We need the lower end of an argon line that runs inside a hollow shaft, so that a pedestal can be plugged onto it. Take the line's axis as datum, with z = 0 at the lower mouth of the flange hole that the end sits in.

That hole is 11 mm across and 10.6 mm long. From below, the pedestal's plain 6.35 mm tube stub pushes in by up to 9 mm and must seal by hand pressure alone. Above, the end joins a 316 tube of 6.35 × 0.9 mm on the same axis, permanently and gas-tight. The shaft's inner wall passes 6 mm from the axis, and the finished line is let down past it. The line is held in height at its other end. Argon at 1 bar, dry room air outside, up to 80 °C. 300 a year.

The part is welded to a 316 tube, so it is turned from 316 as well. Its body is 10.9 mm across: 0.1 mm loose in the flange hole, and 0.55 mm clear of the shaft wall on the way down.

The socket is 6.5 mm wide and 10 mm deep for the 9 mm stub. An O-ring of 6 × 1.5 mm sits in a groove of 8.7 mm floor diameter, 3 mm above the mouth. Round a 6.35 mm stub the gap is 1.175 mm, so the cord is squeezed by 22%, which a push by hand can do. Behind the groove 1.1 mm of wall remains.

The body is 14 mm long. Above it an 8 mm neck repeats the tube's 6.35 mm outside with a 4.5 mm bore, so that two nearly equal walls meet in the butt weld. Chamfers of 1 mm below and 0.5 mm at the socket guide both fits.

The part in CadQuery (millimetres):

```python
"""Gas outlet."""

import cadquery as cq

LEAD_IN = 0.5
GAS_D = 6.35
GAS_WAY = 4.5
GAS_HOLE, OUTLET_L, OUTLET_STUB = 11, 14, 8
OUTLET_BORE = 6.5
OUTLET_DEPTH = 10
OUTLET_SEAL_D = 8.7
OUTLET_SEAL_Z = 3
OUTLET_SEAL_W = 2

body = (
    cq.Workplane("XY")
    .circle((GAS_HOLE - 0.1) / 2)
    .extrude(OUTLET_L)
    .faces("<Z")
    .chamfer(1)
    .faces(">Z")
    .chamfer(LEAD_IN)
    .faces(">Z")
    .workplane()
    .circle(GAS_D / 2)
    .extrude(OUTLET_STUB)
    .faces(">Z")
    .workplane()
    .hole(GAS_WAY)
    .faces("<Z")
    .workplane()
    .hole(OUTLET_BORE, OUTLET_DEPTH)
    .faces("<Z")
    .edges(cq.selectors.RadiusNthSelector(0))
    .chamfer(LEAD_IN)
)

groove = (
    cq.Workplane("XY")
    .workplane(offset=OUTLET_SEAL_Z)
    .circle(OUTLET_SEAL_D / 2)
    .extrude(OUTLET_SEAL_W)
)

result = body.cut(groove)
```
